A robot charges through spring contacts at 29 V and 20 A. Each contact is held by an M8 stud that passes through an insulating block, with a cable lug and a nut behind it. This part goes round the stud, inside the block.

- Block: acetal, 14 mm thick, with a hole of 14 mm. It lies on a painted steel sheet 1.5 mm thick, which has a 26 mm hole behind each stud.
- Datum: the block's front face. Some contacts also rest on a 0.8 mm washer beside the stud and must lie level.
- Nut torque 5 N m, about 3.1 kN. The joint must not loosen over years, although acetal creeps.
- The current passes from contact to lug, which must stay at least 5 mm behind the sheet.
- It must not turn or drop out when the nut is undone.
- 240 a year.

If the nut squeezed the acetal, the plastic would creep, the joint would slacken and 20 A would heat it. The sleeve therefore makes the stack metal from contact to lug. It is free-cutting brass, which conducts well and turns quickly from bar, and is nickel plated against tarnish.

The body is 14.8 mm long in a 14 mm block. The 0.8 mm that stands proud keeps the contact off the plastic, and matches the washer beside the stud, so the contact lies level. The smallest end face is a ring from 8.5 to 13.1 mm, about 78 mm²; 3.1 kN puts 40 MPa on it, which brass bears easily.

The body is knurled and 0.08 mm larger than its hole. Pressed in, it neither turns nor drops out. Behind the block, a collar 18 mm across stops it at depth and gives the lug a broad seat. At 8 mm high it holds the lug 6.5 mm behind the sheet, and it clears the sheet's hole by 4 mm all round.

The part in build123d (millimetres):

```python
"""Contact sleeve."""

from functools import cache
from build123d import *

BLOCK = (160, 44, 14)
SLEEVE_D, SLEEVE_BORE, SLEEVE_COLLAR, SLEEVE_TIGHT = 14, 8.5, (18, 8), 0.08
LEAF_WASHER = (4.3, 9, 0.8)
SLEEVE_L = BLOCK[2] + LEAF_WASHER[2]


def outline(points, radius=0, plane=Plane.XY):
    """A sketch of straight sides, with rounded corners."""
    with BuildSketch(plane) as sketch:
        area = sum(a[0] * b[1] - a[1] * b[0] for a, b in zip(points, points[1:] + points[:1]))
        Polygon(*(points if area > 0 else points[::-1]), align=None)
        if radius:
            fillet(sketch.vertices(), radius)
    return sketch.sketch


def turned(points):
    """Revolves a half section of (diameter, z) points about z."""
    revolve(outline([(d / 2, z) for d, z in points], plane=Plane.XZ), Axis.Z)


@cache
def make_contact_sleeve():
    """Knurled and pressed into the faced block, it stands 0.8 mm proud, so that it alone takes the current and the nut's force. Its collar keeps the lug 6.5 mm off the sheet.
    z = 0 is the block's back face, where the collar stops; the block's front face, the datum, is at z = 14."""
    (collar, high), hole, d = SLEEVE_COLLAR, SLEEVE_BORE, SLEEVE_D + SLEEVE_TIGHT
    with BuildPart() as sleeve:
        turned([(hole, -high), (collar, -high), (collar, 0), (d, 0), (d, SLEEVE_L - BREAK), (d - 2 * BREAK, SLEEVE_L), (hole, SLEEVE_L)])
    return sleeve.part


BREAK = 0.5

result = make_contact_sleeve()
```
